- Stands a planetary gearhead and its servo motor above an upright drive shaft, in line with it.
- Datum: the housing's deck, z = 0, and the shaft's axis.
- Housing: 40 mm bearing seat, open at the deck. The bearing's top is at z −7, and its outer ring must be kept down. Four M5 threads on a 76 mm circle, at 0, 90, 180 and 270°.
- Coupling: 32 mm across, from z −6.5 to +30.5. Its upper hub is already clamped on the gearhead when this part is fitted.
- Gearhead: face at z 52.5, 60 mm across, spigot 40 h7 × 3 mm. Four M5 threads, 10 mm deep, on a 52 mm circle at 45°.
- Load: 9.6 N m of torque, and about 1.9 kg on top that gets knocked about in transport.
- A cover's wall stands 45 mm from the axis.
- 600 a year.

Everything here is round and must share one axis, so the part is turned from 6061-T6 and only its screw holes are drilled on the mill.

A 39.98 mm spigot, 7 mm long, enters the bearing's own seat. It centres the gearhead on the shaft and keeps the outer ring down, so no separate retainer is needed. At the top, a 40 mm H7 recess, 4 mm deep, takes the gearhead's 3 mm spigot with room below it.

The 35 mm bore clears the coupling by 1.5 mm all round. The hubs plug together as the unit is lowered, so the wall needs no window.

The gearhead's screws go in from below, with their heads in counterbores 10 mm deep that the deck then covers. The foot is 86 mm across and stays 2 mm from the cover. The body above it is 64 mm, which leaves the heads on the 76 mm circle free for a key.

The model, in CadQuery:

```python
"""Gearhead mount, on the shaft's axis. Here z = 0 lies 70 mm below the housing's deck."""

import math
import cadquery as cq

DOWN = (0, 0, -1)
CLEAR = {2: 2.4, 3: 3.4, 4: 4.5, 5: 5.5, 6: 6.6}  # clearance holes
COUNTERBORE = {4: 7.5, 5: 9.5, 6: 11}
LEAD_IN = 0.5


def polar(r, angle):
    return r * math.cos(math.radians(angle)), r * math.sin(math.radians(angle))


WINDOW_Z1 = 51
DECK_Z = 70
HIGH_BEARING = (17, 40, 12)
HIGH_BEARING_TOP = WINDOW_Z1 + HIGH_BEARING[2]
HUB_L = 13
SPIDER_L = 11
COUPLING_Z = HIGH_BEARING_TOP + 0.5
SHAFT_TOP = COUPLING_Z + HUB_L
COUPLING_TOP = SHAFT_TOP + SPIDER_L + HUB_L
GEAR_SPIGOT_D = 40
GEAR_PCD = 52
GEAR_SHAFT_L = 35
GEAR_Z = COUPLING_TOP - HUB_L + GEAR_SHAFT_L
GEAR_HOLES = [polar(GEAR_PCD / 2, a) for a in (45, 135, 225, 315)]
MOUNT_D = 64
MOUNT_BORE = 35
MOUNT_FOOT_D = 86
MOUNT_FOOT_T = 10
MOUNT_PCD = 76
MOUNT_PLAY = 0.02
MOUNT_RECESS = 4
GEAR_SCREW_SINK = 10
MOUNT_SCREWS = [polar(MOUNT_PCD / 2, a) for a in (0, 90, 180, 270)]


def turned(outline):
    """A turned piece from its half section's (diameter, z) corners."""
    return cq.Workplane("XZ").polyline([(d / 2, z) for d, z in outline]).close().revolve(360, (0, 0, 0), (0, 1, 0))


def mount_outline():
    """(diameter, z) corners of the outside, from below."""
    c, spigot, foot_top = LEAD_IN, HIGH_BEARING[1] - MOUNT_PLAY, DECK_Z + MOUNT_FOOT_T
    return [(spigot - 2 * c, HIGH_BEARING_TOP), (spigot, HIGH_BEARING_TOP + c), (spigot, DECK_Z), (MOUNT_FOOT_D - 2 * c, DECK_Z), (MOUNT_FOOT_D, DECK_Z + c),
            (MOUNT_FOOT_D, foot_top - c), (MOUNT_FOOT_D - 2 * c, foot_top), (MOUNT_D, foot_top), (MOUNT_D, GEAR_Z - c), (MOUNT_D - 2 * c, GEAR_Z)]


def recess_outline():
    """(diameter, z) corners of the gearhead's recess, from above."""
    return [(GEAR_SPIGOT_D + 2 * LEAD_IN, GEAR_Z), (GEAR_SPIGOT_D, GEAR_Z - LEAD_IN),
            (GEAR_SPIGOT_D, GEAR_Z - MOUNT_RECESS), (MOUNT_BORE, GEAR_Z - MOUNT_RECESS)]


foot_top = cq.Workplane("XY", origin=(0, 0, DECK_Z + MOUNT_FOOT_T))
foot_underside = cq.Workplane(cq.Plane(origin=(0, 0, DECK_Z), xDir=(1, 0, 0), normal=DOWN))

result = (
    turned([(MOUNT_BORE, HIGH_BEARING_TOP), *mount_outline(), *recess_outline()])  # recess H7, for the gearhead's h7 spigot
    .copyWorkplane(foot_top)
    .pushPoints(MOUNT_SCREWS)
    .hole(CLEAR[5])
    .copyWorkplane(foot_underside)
    .pushPoints(GEAR_HOLES)
    .cboreHole(CLEAR[5], COUNTERBORE[5], GEAR_SCREW_SINK)
)
```
